The front of a small quadcopter's fuselage is open and needs a nose that closes it and holds a tilting camera; one is wanted. With x toward the tail from the rotors' centre and z up from the floor's underside, the shell's front edge runs through (-86.5, 2), (-92, 11), (-100.5, 20), (-100.5, 27.5), (-97.5, 30), (-100, 32) and (-100, 40). The shell is 44 mm wide outside and 40 inside, with its roof's underside at z = 38. The camera's holder turns about a cross axis at (-89.6, 23.5) on two M3 screws, which come in through the shell's sides. Over its rubber washers, 9 mm across, it measures 36.2 mm, and the washers must be squeezed slightly to hold the tilt. The lens, 12 mm in diameter, reaches 17 mm ahead of the axis and tilts from about 12° down to 27° up. Camera and nose go in together from the front.

Two jobs meet at the camera's axis, so the same two screws hold nose and camera. Tongues 1.9 mm thick reach into the shell beside the holder, with 0.2 mm of play to its walls, and the screws pass through them.

The tongues' inner faces stand 35.8 mm apart. Against 36.2 mm over the washers, each rubber is squeezed by 0.2 mm. At the rear ends, ramps 2.5 mm long and 0.7 deep lead the washers in without peeling them off.

The front follows the shell's stepped edge with a 0.2 mm gap. Its window spans the full inner width, and its sill and brow stop the lens at both ends of the tilt.

It is a single hollow piece with an irregular seam, so it is printed in PETG, which takes knocks better than a brittle resin. Printed upright, the cheeks that grip the holder need support only under their lower edges.

CAD program (OpenSCAD, mm):

```openscad
// Nose.

$fn = 96;

M3_CLEAR = 3.4;
HALF_W = 22;
WALL = 2;
FLOOR_T = 2;
ROOF = 40;
INNER_W = HALF_W - WALL;
FLOOR_FRONT = -86.5;
SHELL_FRONT = [[FLOOR_FRONT, FLOOR_T], [-92, 11], [-100.5, 20], [-100.5, 27.5], [-97.5, 30], [-100, 32], [-100, ROOF]];
NOSE = [[-101.5, ROOF], [-105.5, 38], [-109.5, 26], [-111, 17.5], [-111, 13], [-107.5, 7], [-92, 0]];
NOSE_CHEEK = 4.1;
TONGUE_END = -84.5;
TONGUE_L = 18.5;
TONGUE_LOW = 10;
FIT = 0.2;
NOSE_ROOM = [[-115, 14], [-104, 14], [-104, 8.5], [-92, 2.8], [-80, 2.8], [-80, ROOF], [-99, ROOF], [-99, 37], [-115, 35]];
CAMERA_X = -89.6;
CAMERA_Z = 23.5;
CHEEK_RAMP = [2.5, 0.7];  // leads the washers in between the cheeks: length and depth
eps = 0.01;

seam = [for (p = concat([[FLOOR_FRONT, 0]], SHELL_FRONT)) [p[0] - FIT, p[1]]];

// side profile in x and z, extruded half_w to each side
module across(half_w) {
    rotate([90, 0, 0])
        linear_extrude(2 * half_w, center = true)
            children();
}

module cheek_ramps() {
    room = HALF_W - NOSE_CHEEK;
    wide = room + CHEEK_RAMP[1];
    translate([TONGUE_END, 0, TONGUE_LOW - eps])
        linear_extrude(ROOF)
            polygon([
                [-CHEEK_RAMP[0], -room], [0, -wide], [eps, -wide],
                [eps, wide], [0, wide], [-CHEEK_RAMP[0], room]
            ]);
}

difference() {
    union() {
        across(HALF_W)
            polygon(concat(NOSE, seam));
        // tongues that reach into the shell
        across(INNER_W - FIT)
            translate([TONGUE_END - TONGUE_L, TONGUE_LOW])
                square([TONGUE_L, ROOF - WALL - FIT - TONGUE_LOW]);
    }
    // room for the camera; the lens stops on the sill and the brow of its window
    across(HALF_W - NOSE_CHEEK)
        polygon(NOSE_ROOM);
    // ramps at the tongues' ends
    cheek_ramps();
    across(HALF_W)
        translate([CAMERA_X, CAMERA_Z])
            circle(d = M3_CLEAR);
}
```
